A palletizing robot is lifted by fork truck, with its tines in four pockets bolted to the pedestal. This part joins one pocket's tube to the pedestal.

Measured outward from the inner row of threads:
- The pedestal offers a flat pad about 120 wide, reaching out to 66 mm. It has four M16 threads: two rows, at 0 and 48 mm, each ±18 mm from the middle. The pedestal's wall rises 22 mm behind the inner row.
- The pocket is a 200 by 120 mm steel tube with 20 mm corners. It lies across the end of the part; its near side is at 113 mm and its centre at 213.
- Two upright 12 mm plates will be welded on, centred ±42 mm from the middle. The M16 heads are 24 mm across.
- One pocket may lift with 6.5 kN at the tube's centre, on an uneven floor.
- Indoors, dusty, sometimes splashed.
- 240 a year.

The load pulls upward 165 mm outside the outer screws, so this is a short thick beam. I cut it from 25 mm S235 plate by laser: a plain outline, weldable, with no bending.

It is 108 mm wide, which leaves 6 mm beside each upright plate for a weld. It runs from 16 mm behind the inner screws to 153 mm, so 40 mm of it lies under the tube.

At the outer screws the moment is 6.5 kN × 165 mm = 1,070 N m. Two 17.5 mm holes leave 73 mm of width: 73 × 25² / 6 = 7,600 mm³, or 141 MPa, even if the upright plates carried nothing. S235 bears that.

The holes give M16 screws 1.5 mm of play, enough for a welded part. The corners are rounded to 12 mm. It is painted after welding, together with the tube.

The model, in FreeCAD:

```python
"""Fork foot. y runs outward from the robot's middle, so the inner screws lie at y = 352; the underside, on the pedestal's pad, is z = 0."""

import FreeCAD as App
import Part
from FreeCAD import Vector

CLEARANCE = {3: 3.4, 4: 4.5, 5: 5.5, 6: 6.6, 8: 9, 10: 11, 12: 13.5, 16: 17.5, 20: 22}
FORK_L = 108
FORK_FOOT_Y = (336, 505)
FORK_FOOT_T = 25
FORK_SCREW_Y = (352, 400)
UP = Vector(0, 0, 1)


def oblong(w, h, r, at=(0, 0)):
    """A box's worth of face, w by h about at, with corners of radius r."""
    x0, x1 = at[0] - w / 2, at[0] + w / 2
    y0, y1 = at[1] - h / 2, at[1] + h / 2
    edges = [
        Part.LineSegment(Vector(x0 + r, y0, 0), Vector(x1 - r, y0, 0)).toShape(),
        Part.makeCircle(r, Vector(x1 - r, y0 + r, 0), UP, 270, 360),
        Part.LineSegment(Vector(x1, y0 + r, 0), Vector(x1, y1 - r, 0)).toShape(),
        Part.makeCircle(r, Vector(x1 - r, y1 - r, 0), UP, 0, 90),
        Part.LineSegment(Vector(x1 - r, y1, 0), Vector(x0 + r, y1, 0)).toShape(),
        Part.makeCircle(r, Vector(x0 + r, y1 - r, 0), UP, 90, 180),
        Part.LineSegment(Vector(x0, y1 - r, 0), Vector(x0, y0 + r, 0)).toShape(),
        Part.makeCircle(r, Vector(x0 + r, y0 + r, 0), UP, 180, 270),
    ]
    return Part.Face(Part.Wire(edges))


FORK_SCREWS = [(u, y) for u in (-18, 18) for y in FORK_SCREW_Y]


def fork_foot_face():
    return oblong(FORK_L, FORK_FOOT_Y[1] - FORK_FOOT_Y[0], 12, (0, sum(FORK_FOOT_Y) / 2))


face = fork_foot_face()
t = FORK_FOOT_T
cuts = [Part.makeCylinder(CLEARANCE[16] / 2, t, Vector(u, y, 0), UP) for u, y in FORK_SCREWS]

part = face.extrude(UP * t).cut(cuts)

result = part
Part.show(result)
```
